- Seals a small cable cap to a motor housing, and keeps the cores off the metal edges of the opening beneath.
- Datum: centre of the cap on the housing's face, z outward.
- Cap underside: a recess 22.2 x 17.2 and 1.2 deep. One corner, toward +x and -y, is cut off square to the 45° line at 10.8 from the centre. The cap's walls and screw pillars press inside it; its middle is hollow.
- Two M2.5 screws at (8.8, 5.6) and (-8.8, -5.6); a 1.6 peg at (8.8, 2.3).
- Opening in the housing: 13 x 6, corner radius 2, centred on (0, 1), into a round chamber. The metal is 7.3 deep at the middle and 9 at the +x end.
- A plug 10.5 x 3.3 must pass with the gasket in place.
- IP67, dust, water and oil.
- 100,000 a year.

One moulding in NBR is meant to do both jobs: a flat seal with a sleeve that hangs into the opening.

The rim is 1.5 thick in a recess of 1.2, so it is squeezed by 0.3, a fifth, when the cap lands on the metal. Its outline follows the recess, cut corner included, 0.1 short all round so that it drops in. Under the cap's hollow nothing presses on it, and there it thins to a 1 mm web.

The sleeve fills the 13 x 6 opening with walls of 0.8. That leaves 11.4 x 4.4, and the plug passes with about half a millimetre on each side. It is 7.5 long and so covers the metal's full depth at the middle. At the +x end the last 1.5 of the metal stays bare, 0.8 behind the sleeve's inner face. A slack core can reach that edge, so the sleeve as drawn does not keep the cores off the metal. Its end must follow the chamber's wall, from 7.5 long at the middle to 9.2 at the +x end.

The screws get holes of 2.6. The peg's hole is 1.6, a close fit. The mould parts level with the web.

CAD program (OpenSCAD, mm):

```openscad
// Encoder cap gasket.

$fn = 96;

PLASTIC_DRAFT = 1;
CAP_WALL = 1.7;
CAP_NOTCH_R = 3.1;
SKIRT_W = 0.9;
GASKET_T = 1.5;
GASKET_WEB = 1;
COLLAR_T = 0.8;
SIGNAL_COLLAR_L = 7.5;
GASKET_HOLE_D = 2.6;
SIGNAL_CAP = [24, 19];
SIGNAL_CAP_R = 1.5;
SIGNAL_SCREWS = [[8.8, 5.6], [-8.8, -5.6]];
SPOUT_ANGLE = -45;
SPOUT_REACH = 11.7;
SPOUT_T = 3.4;
SIGNAL_WINDOW = [13, 6, 2];
SIGNAL_WINDOW_Y = 1;
CAP_PEG = [8.8, 2.3];
CAP_PEG_D = 1.6;
ANCHOR_RIB_R = 0.9;
SIGNAL_RIB_X = -0.5;

eps = 0.01;

module rounded_rectangle(x, y, r) {
    offset(r = r) square([x - 2 * r, y - 2 * r], center = true);
}

module signal_window(inset) {
    translate([0, SIGNAL_WINDOW_Y])
        rounded_rectangle(SIGNAL_WINDOW[0] - 2 * inset, SIGNAL_WINDOW[1] - 2 * inset, SIGNAL_WINDOW[2] - inset);
}

module cap_outline(size, corner, inset) {
    rounded_rectangle(size[0] - 2 * inset, size[1] - 2 * inset, max(corner - inset, 0.6));
}

// The cap's outline, cut off square to the spout at the given reach.
module spout_outline(inset, reach) {
    difference() {
        cap_outline(SIGNAL_CAP, SIGNAL_CAP_R, inset);
        rotate(SPOUT_ANGLE) translate([reach, -20]) square([20, 40]);
    }
}

// Footprint of a cap's screw pillar, which runs out to both sides of a corner.
module screw_notch(screw, radius) {
    translate([for (c = screw) c + sign(c) * (10 - radius)])
        rounded_rectangle(20, 20, radius - 0.01);
}

// Convex outline drawn at z = 0, extruded from z0 to z1 and narrowing upwards by the angle.
module drafted(z0, z1, angle) {
    slice = 0.001;
    hull()
        for (z = [z0, z1 - slice])
            translate([0, 0, z])
                linear_extrude(slice)
                    offset(delta = -z * tan(angle)) children();
}

// Lower end of the room inside the cap, where the gasket's raised rim fits around it.
module signal_room(height) {
    wall = CAP_WALL - 0.2;
    draft = PLASTIC_DRAFT / 2;
    difference() {
        drafted(0, height, draft)
            spout_outline(wall, SPOUT_REACH - SPOUT_T);
        for (screw = SIGNAL_SCREWS)
            drafted(-1, height + 1, -draft)
                screw_notch(screw, CAP_NOTCH_R + 1.2);
        drafted(-1, height + 1, -draft)
            translate([SIGNAL_RIB_X, wall - SIGNAL_CAP[1] / 2]) circle(ANCHOR_RIB_R);
    }
}

module signal_gasket_outline(play) {
    spout_outline(SKIRT_W + play, SPOUT_REACH - SKIRT_W - play);
}

module hole(position, d) {
    translate([position[0], position[1], -eps])
        cylinder(d = d, h = GASKET_T + 2 * eps);
}

difference() {
    union() {
        difference() {
            linear_extrude(GASKET_T) signal_gasket_outline(0.1);
            translate([0, 0, GASKET_WEB]) signal_room(GASKET_T - GASKET_WEB + 1);
        }
        translate([0, 0, -SIGNAL_COLLAR_L])
            linear_extrude(SIGNAL_COLLAR_L + GASKET_WEB / 2) signal_window(0);
    }
    translate([0, 0, -SIGNAL_COLLAR_L - eps])
        linear_extrude(SIGNAL_COLLAR_L + GASKET_T + 2 * eps) signal_window(COLLAR_T);
    for (screw = SIGNAL_SCREWS)
        hole(screw, GASKET_HOLE_D);
    hole(CAP_PEG, CAP_PEG_D);
}
```
